- Needed: 100,000 a year, for the first spur stage of a small gearbox in a cleaning robot.
- It carries an acetal worm wheel and passes that wheel's torque to a larger gear. It turns on a fixed 2 mm pin, in grease.
- Thrust faces at z = 0 (datum) and z 13.7.
- Worm wheel: 4.4 mm wide, middle at z 11.35, bore 4.92 mm, to be fixed for good and driven both ways.
- Mating gear: 50 teeth, module 0.5, profile shift -0.4, 15.5 mm away, from z 0.35 to 3.35.
- Peak torque 0.17 N m, at about 510 rpm.
- The worm wheel must run true to the teeth.

Centres of 15.5 mm at module 0.5 leave 12 teeth. They are shifted by +0.4 against undercut.

At the pitch radius of 3 mm, 0.17 N m is about 57 N on 3 mm of width. With a form factor near 0.3 that is some 125 MPa, too much for a plastic pinion moulded in one with the worm wheel. So this is steel, turned from bar, hobbed and case-hardened.

The shank and the 2.1 mm bore are turned in one chucking, and the teeth are hobbed on that bore, so wheel and teeth share one axis.

The shank is 5 mm across, just under the teeth's root of 5.15. The hob can run out over it, and the ends of the teeth form the shoulder that the worm wheel is pressed against. A knurl on the shank carries the torque.

The teeth are 9 mm long, though only 3 mm mesh. The rest sets the worm wheel's height without a spacer. Over all it is 13.4 mm, which leaves 0.3 mm of end play.

CAD program (CadQuery, mm):

```python
"""Pinion. z = 0 is its lower end, which lies 0.15 above the lower thrust face when the end play is shared equally."""

import math
import cadquery as cq

PINION_TEETH, SPUR_SHIFT, SPUR_PLAY = 12, 0.4, 0.1  # the play is in modules
FIRST_M = 0.5
MOTOR_Z = 34.5
PINION_Z, PINION_SHANK_D, IDLER_PIN, WORM_WHEEL_W = 23.3, 5, 2, 4.4
PINION_W = MOTOR_Z - WORM_WHEEL_W / 2 - PINION_Z
PIN_PLAY = 0.1


def polar(r, degrees):
    return r * math.cos(math.radians(degrees)), r * math.sin(math.radians(degrees))


def tan(degrees):
    return math.tan(math.radians(degrees))


def gear_plan(module, teeth, shift, play):
    """Involute teeth at 20 degrees, the first on +x, thinned by play x module."""
    pitch = module * teeth / 2
    base, tip, root = pitch * math.cos(math.radians(20)), pitch + module * (1 + shift), pitch - module * (1.25 - shift)

    def involute(r):
        a = math.acos(min(base / r, 1))
        return math.tan(a) - a

    def half(r):
        return math.degrees((math.pi / 2 + 2 * shift * tan(20) - play) / teeth + involute(pitch) - involute(r))

    radii, step = [root + (tip - root) * k / 4 for k in range(5)], 360 / teeth
    plan = cq.Workplane("XY").moveTo(*polar(root, -half(root)))
    for mid in (k * step for k in range(teeth)):
        up = [polar(r, mid - half(r)) for r in radii]
        down = [polar(r, mid + half(r)) for r in reversed(radii)]
        if mid > 0:
            plan = plan.lineTo(*up[0])
        plan = plan.threePointArc(up[1], up[2]).threePointArc(up[3], up[4])
        plan = plan.lineTo(*down[0])
        plan = plan.threePointArc(down[1], down[2]).threePointArc(down[3], down[4])
    return plan.close()


def make_pinion():  # the worm wheel is pressed on its knurled shank, against the teeth; the knurl is not drawn, and the shank's 5 mm is over its crests
    shank = (
        cq.Workplane("XY", origin=(0, 0, PINION_W))
        .circle(PINION_SHANK_D / 2)
        .extrude(WORM_WHEEL_W)
        .faces(">Z")
        .edges()
        .chamfer(0.4)
    )
    return (
        gear_plan(FIRST_M, PINION_TEETH, SPUR_SHIFT, SPUR_PLAY)
        .extrude(PINION_W)
        .union(shank)
        .faces(">Z")
        .workplane(origin=(0, 0, 0))
        .hole(IDLER_PIN + PIN_PLAY)
    )


result = make_pinion()
```
